The robot's main circuit board has to hang on the inner side of a top rail, and this part carries it. Use the board's centre as datum, x along the rail and y up.

The board is 250 x 36 mm. It stands on six M3 spacers, 5 mm long in all, with 4.2 mm shanks made to press into thin metal: four at x = ±121, y = ±13.5, and two at x = ±38, y = 0. The rail is 15 mm slotted profile with its slot at y = 13.5, so most of the board hangs below it. Square M3 nuts slide in the slot wherever you want them.

The part and whatever fixes it to the rail must fit in the 5 mm between rail and board. The motor drivers warm the board, so let air reach its back. The load is only the board, its plugs and a light plastic guard, which stands on posts screwed into the four corner spacers. Ten a year, indoors.

A flat plate does this, so I laser it from 2 mm 5052 sheet without a single bend. At 254 x 39 mm it stands 2 mm past the board's ends and 1.5 mm past its long edges, which protects them.

Six 4.2 mm holes take the pressed spacers. Three 3.4 mm holes lie on the slot's line, at x = 0 and ±113, for M3 button screws into the slot nuts. Their heads are about 1.7 mm high and disappear under the board. The screws go in before the board does.

Three windows of 64 x 18 mm let air reach the board's back, mostly below the rail. The gaps between them are 14 mm wide and carry the two middle spacers. The strip above them, 10.5 mm high, holds all the rail screws. Rounded corners on plate and windows leave nothing sharp for leads or fingers, and tumbling takes off the laser's burr.

The model, in FreeCAD:

```python
"""Tray."""

import FreeCAD as App
import Part
from FreeCAD import Vector

CLEAR_M3 = 3.4
PROFILE = 15
HALF = PROFILE / 2
PORTAL_TOP = 352
RAIL_Z = PORTAL_TOP - HALF
BOARD_L = 250
BOARD_W = 36
BOARD_Z = 331
TRAY_T = 2
BOARD_POSTS, BOARD_SCREWS = [(x, y) for x in (-121, 121) for y in (-13.5, 13.5)], [(-38, 0), (38, 0)]
BOARD_HOLES = BOARD_POSTS + BOARD_SCREWS
TRAY_SCREWS = (-113, 0, 113)


def rounded_plate(length, width, radius, x=0):
    """Plate of the tray's thickness with rounded corners, centred on (x, 0)."""
    box = Part.makeBox(length, width, TRAY_T, Vector(x - length / 2, -width / 2, 0))
    corners = [e for e in box.Edges if e.BoundBox.ZLength > TRAY_T / 2]
    return box.makeFillet(radius, corners)


tray = rounded_plate(BOARD_L + 4, BOARD_W + 3, 3)
cuts = [rounded_plate(64, 18, 5, x) for x in (-78, 0, 78)]
cuts += [Part.makeCylinder(2.1, TRAY_T, Vector(x, y, 0)) for x, y in BOARD_HOLES]
cuts += [Part.makeCylinder(CLEAR_M3 / 2, TRAY_T, Vector(x, RAIL_Z - BOARD_Z, 0)) for x in TRAY_SCREWS]

result = tray.cut(cuts)
Part.show(result)
```
